This closes the rear roof of a wafer-handling cabinet, including a part that overhangs the neighbouring machine. 20 a year.

Datum: the roof's front left corner, outside. The roof is 740 mm wide and 430 deep.

- It lies on 30 mm tubes. Two run across, 1 to 31 and 399 to 429 mm from the front. Three run front to back, centred 19, 336 and 724 mm from the left.
- Four hinges for lifting hoods are screwed through it into M4 nuts in the front tube, 16.2 mm from the front and at 49, 73, 245, 269, 393, 417, 643 and 667 mm from the left.
- Four M6 studs will be welded under it, 180 and 530 mm from the left and 16 and 414 mm from the front. They pass down through the two cross tubes, and nuts below hold the roof.
- A driven belt runs round a pulley 60 mm below the roof, 60 mm from the left and 209 mm from the front. Fingers must not reach it from above.
- The left side must be closed 170 mm down and the front tube hidden. A side panel's lip already covers the last 22 mm at the front right.
- The operator must see in through at least 500 × 260 mm, apart from the tube that crosses it. A fixed pane will be bonded on strips reaching 15 mm beyond the rim.

One folded sheet gives roof, left wall and front edge without seams on top. 1.2 mm DC01 is enough, because the tubes carry it and the hinge screws go through into them.

The left wall folds down 170 mm, the front edge 30 mm. The front fold ends 23 mm from the right, beside the neighbour's lip. Small reliefs end the bends, and a narrow strip on the left wall closes the corner between the two folds.

The window opening is 582 × 315 mm, starting 80 mm from the left and 65 mm from the front. Its rear rim stays 19 mm from the rear tube, room for the 15 mm strips. The hinge holes are 4.5 mm. Two slots, 36 × 6 mm, lie left of the window. The front one opens straight over the belt pulley, 60 mm down. A 10 mm slot would be a hazard there: ISO 13857 asks for 80 mm behind that width, 20 mm more than there is. Behind 6 mm, 10 mm of distance is enough.

The blank is laser-cut, and its edges are brushed to a 0.2 mm break before folding, since hands and powder coat both suffer from sharp edges.

The part in FreeCAD (millimetres):

```python
"""Top cover, drawn where it sits in the cabinet: x runs to the right from the cabinet's middle, y back from its front, z up from the floor. The brief's datum is at (-530, 430, 1180)."""

import FreeCAD as App
import Part
from FreeCAD import Vector

X, Y, Z = Vector(1, 0, 0), Vector(0, 1, 0), Vector(0, 0, 1)


def pair(half):
    return (-half, half)


CLEARANCE = {3: 3.4, 4: 4.5, 5: 5.5, 6: 6.6, 8: 9}
WIDTH, DEPTH, HEIGHT = 420, 860, 1180
LEFT, OVERHANG_Z = -530, 1010
HOOD_LINE = 430
SHEET, BEND_R = 1.2, 1.5
EDGE_BREAK, RELIEF = 0.2, 0.5  # brushing breaks the cut edges; a relief runs on past a bend's end
KNEE = SHEET + BEND_R
LEDGE = 22
WINDOW_X = (-450, 132)
WINDOW_Y = (495, 810)
ROOF_SLOTS = [Vector(-474, y, HEIGHT) for y in (655, 705)]
HALF = WIDTH / 2
TUBE = 30
FRONT_Y = SHEET + TUBE / 2
MID_Y = HOOD_LINE + FRONT_Y
SIDE_X = (LEFT, -HALF - 2)
SIDE_MID = sum(SIDE_X) / 2
MAIN_HINGES, SIDE_HINGES = pair(125), pair(98)
HINGE_HOLES = pair(12)


def block(x, y, z):
    return Part.makeBox(x[1] - x[0], y[1] - y[0], z[1] - z[0], Vector(x[0], y[0], z[0]))


def slot(point, play, width, depth):
    """A slot along y, cut down from point; play is the distance between its end centres."""
    r, h = width / 2, play / 2
    a, b = point + Vector(r, -h, 0), point + Vector(r, h, 0)
    c, d = point + Vector(-r, h, 0), point + Vector(-r, -h, 0)
    outline = Part.Wire([
        Part.LineSegment(a, b).toShape(),
        Part.Arc(b, point + Vector(0, h + r, 0), c).toShape(),
        Part.LineSegment(c, d).toShape(),
        Part.Arc(d, point + Vector(0, -h - r, 0), a).toShape(),
    ])
    return Part.Face(outline).extrude(Z * -depth)


def flange(start, end, out, up, height):
    """Folds a sheet whose outer face ends at start-end: on toward out, round to up, and up to that height."""

    def at(u, v):
        return start + out * u + up * v

    s = 0.5 ** 0.5
    corners = [at(KNEE, KNEE), at(KNEE, height), at(BEND_R, height), at(BEND_R, KNEE)]
    section = Part.Wire([
        Part.Arc(at(0, 0), at(KNEE * s, KNEE - KNEE * s), corners[0]).toShape(),
        Part.LineSegment(corners[0], corners[1]).toShape(),
        Part.LineSegment(corners[1], corners[2]).toShape(),
        Part.LineSegment(corners[2], corners[3]).toShape(),
        Part.Arc(corners[3], at(BEND_R * s, KNEE - BEND_R * s), at(0, SHEET)).toShape(),
        Part.LineSegment(at(0, SHEET), at(0, 0)).toShape(),
    ])
    return Part.Face(section).extrude(end - start)


def break_cut_edges(shape, size):
    """Chamfers a sheet's outline and cut-outs on both faces; round holes are left square."""

    def across(edge):
        return isinstance(edge.Curve, Part.Line) and abs(edge.Length - SHEET) < 0.001

    cuts = [face for face in shape.Faces if sum(map(across, face.Edges)) > 1]
    return shape.makeChamfer(size, [edge for face in cuts for edge in face.Edges if not across(edge)])


HOOD_HINGES = (*MAIN_HINGES, *(SIDE_MID + x for x in SIDE_HINGES))
ROOF_HINGE_HOLES = tuple(x + dx for x in HOOD_HINGES for dx in HINGE_HOLES)

left, near, lip = LEFT + KNEE, HOOD_LINE + KNEE, HALF - LEDGE - 1
outline = [(left, near + RELIEF), (left + RELIEF, near + RELIEF), (left + RELIEF, near), (lip, near), (lip, near + 1.5), (lip + 1.5, near + 1.5), (lip + 1.5, HOOD_LINE), (HALF, HOOD_LINE), (HALF, DEPTH), (left, DEPTH)]
points = [Vector(x, y, HEIGHT - SHEET) for x, y in outline]
roof = Part.Face(Part.makePolygon(points + points[:1])).extrude(Z * SHEET)
side = flange(Vector(left, near + RELIEF, HEIGHT), Vector(left, DEPTH, HEIGHT), -X, -Z, HEIGHT - OVERHANG_Z)
front = flange(Vector(left + RELIEF, near, HEIGHT), Vector(lip, near, HEIGHT), -Y, -Z, TUBE)
corner = block((LEFT, LEFT + SHEET), (HOOD_LINE, near + RELIEF), (OVERHANG_Z, HEIGHT - KNEE - 1))  # closes the corner
cover = roof.multiFuse([side, front, corner]).removeSplitter()

window = block(WINDOW_X, WINDOW_Y, (HEIGHT - SHEET, HEIGHT))
window = window.makeFillet(3, [e for e in window.Edges if e.BoundBox.ZLength > SHEET / 2])
slots = [slot(p, 30, 6, SHEET) for p in ROOF_SLOTS]  # too narrow for fingers to reach the belt pulley, 60 below
holes = [Part.makeCylinder(CLEARANCE[4] / 2, SHEET, Vector(x, MID_Y, HEIGHT), -Z) for x in ROOF_HINGE_HOLES]
cover = cover.cut([window] + slots + holes)

result = break_cut_edges(cover, EDGE_BREAK)
Part.show(result)
```
